At the top of a lifting column, a Ø25 shaft carries the belt pulley between two upright supports. Please design the support; both are alike, so 50 a year.

Datum: the point on the steel head plate straight below the shaft's axis.
- The shaft lies 80 mm above the plate.
- A two-bolt flange bearing is bolted to the outer face with M12 bolts, 99 mm apart at shaft height. Its flange is 130 mm long over its ends.
- The shaft is assembled with pulley and both bearings on the bench, then lowered in from above.
- A sheet cover lies on top, its underside 148.5 mm above the plate, held by M6 screws 55 mm to each side of the axis.

Belt tension and the heaviest start press up to 3 kN downward on one support. The head plate is free for 95 mm to each side. Indoors, under the cover.

The shaft comes in as a finished set, so a closed bore is out. The upright is a plate with a U-shaped slot, open at the top and 40 mm wide, which leaves 7.5 mm on each side of the shaft. The slot's round floor is centred on the shaft's axis.

S355, 12 mm thick, is laser-cut and welded to the head plate. Its width of 140 mm backs the whole 130 mm flange. The two M12 threads go right through, so no nuts are needed on the pulley's side.

The load runs down the two 50 mm legs. Beside the bolt holes, 3000 N over 2 x 38 x 12 mm² is 3.3 MPa, and the bearing's overhang of 22 mm adds about 36 in bending, so thickness is set by thread length and by the cover's screws. These enter two blind M6 threads in the top edge, 12 deep, with 3 mm of steel on either side. The plate is 148.5 mm tall and carries the cover directly.

The model, in FreeCAD:

```python
"""Bearing upright. Open at the top, so that the shaft drops in with its pulley."""

import FreeCAD as App
import Part
from FreeCAD import Vector

UP = Vector(0, 0, 1)
FAR = Vector(0, 1, 0)
PITCH = {3: 0.5, 4: 0.7, 5: 0.8, 6: 1.0, 8: 1.25, 10: 1.5, 12: 1.75, 16: 2.0, 20: 2.5}
TAP_DRILL = {3: 2.5, 4: 3.3, 5: 4.2, 6: 5.0, 8: 6.8, 10: 8.5, 12: 10.2, 16: 14.0, 20: 17.5}
COVER_T = 1.5
BELT_X = 200
CAP_H = 150
SHAFT_Z = 80
UPRIGHT_H = CAP_H - COVER_T
CAP_SCREW_X = (145, 255)
UPRIGHT_W = 140
UPRIGHT_T = 12
UPRIGHT_SLOT = 40
UNIT_BOLTS = 99


def holes(shape, points, way, d, depth):
    """Holes into a face that looks that way."""
    return shape.cut([Part.makeCylinder(d / 2, depth, Vector(*p), way * -1) for p in points])


def blind_taps(shape, points, way, m, depth):
    """Blind threads, drilled three pitches deeper."""
    shape = holes(shape, points, way, m, depth)
    return holes(shape, points, way, TAP_DRILL[m], depth + 3 * PITCH[m])


w = UPRIGHT_W / 2
r = UPRIGHT_SLOT / 2
outline = Part.makePolygon([
    Vector(-r, 0, SHAFT_Z),
    Vector(-r, 0, UPRIGHT_H),
    Vector(-w, 0, UPRIGHT_H),
    Vector(-w, 0, 0),
    Vector(w, 0, 0),
    Vector(w, 0, UPRIGHT_H),
    Vector(r, 0, UPRIGHT_H),
    Vector(r, 0, SHAFT_Z),
])
slot_end = Part.Arc(
    Vector(r, 0, SHAFT_Z), Vector(0, 0, SHAFT_Z - r), Vector(-r, 0, SHAFT_Z)
).toShape()
upright = Part.Face(Part.Wire(outline.Edges + [slot_end])).extrude(FAR * UPRIGHT_T)

upright = holes(upright, [(side * UNIT_BOLTS / 2, UPRIGHT_T, SHAFT_Z) for side in (-1, 1)], FAR, 12, UPRIGHT_T)
upright = blind_taps(upright, [(x - BELT_X, UPRIGHT_T / 2, UPRIGHT_H) for x in CAP_SCREW_X], UP, 6, 12)

result = upright
Part.show(result)
```
